A wheelchair's armrest is a tube 40 mm high and 35 mm wide that pivots on its centreline against the flat outer face of a 15 mm aluminium post. To clear the way for the rider it slides about 4 mm outward and swings up by 90 degrees. It needs a firm rest when lowered and a firm stop when upright. Ahead of the pivot the post's face reaches 82 mm, and it reaches 42 mm below; it may be drilled and threaded there. A rider getting up puts 667 N on the tube's front end, 177 mm ahead of the pivot. Six hundred a year, used outdoors.

One block can do both jobs, because the tube's underside is 20 mm from the pivot in either position. The block's top lies 20 mm below the pivot and carries the lowered tube. Its rear end lies 20 mm ahead of the pivot and meets the same face when the tube stands upright.

It is 60 mm long, so its front end is 80 mm from the pivot, and its top carries the tube up to the broken edge at 79.5 mm. There the rider's 667 N becomes 667 × 177/79.5 = 1.49 kN. Two M8 screws through 8.4 mm holes clamp the block to the post and hold that easily. A depth of 30 mm supports most of the tube's width, also after it has slid outward.

With flat faces and two holes, the block is just sawn 20 mm thick flat bar of 6061, drilled and powder coated. Its outer edges are broken by 0.5 mm before coating. Left sharp from the saw, they would lie just where fingers curl under the tube, and the coating would wear through there first.

The model, in CadQuery:

```python
"""Armrest stop.

x runs rearward, y up and z outward from the post's face.
The origin lies on that face, 50 mm ahead of the armrest's pivot and 30 mm below it.
"""

import cadquery as cq

ARMREST_STOP = (60, 20, 30)
STOP_BOLTS = [(-20, 0), (15, 0)]
EDGE_BREAK = 0.5  # for the rider's fingers and the coating

result = (
    cq.Workplane("XY")
    .box(*ARMREST_STOP, centered=(True, True, False))
    .edges()
    .chamfer(EDGE_BREAK)
    .cut(cq.Workplane("XY").pushPoints(STOP_BOLTS).circle(8.4 / 2).extrude(ARMREST_STOP[2]))
)
```
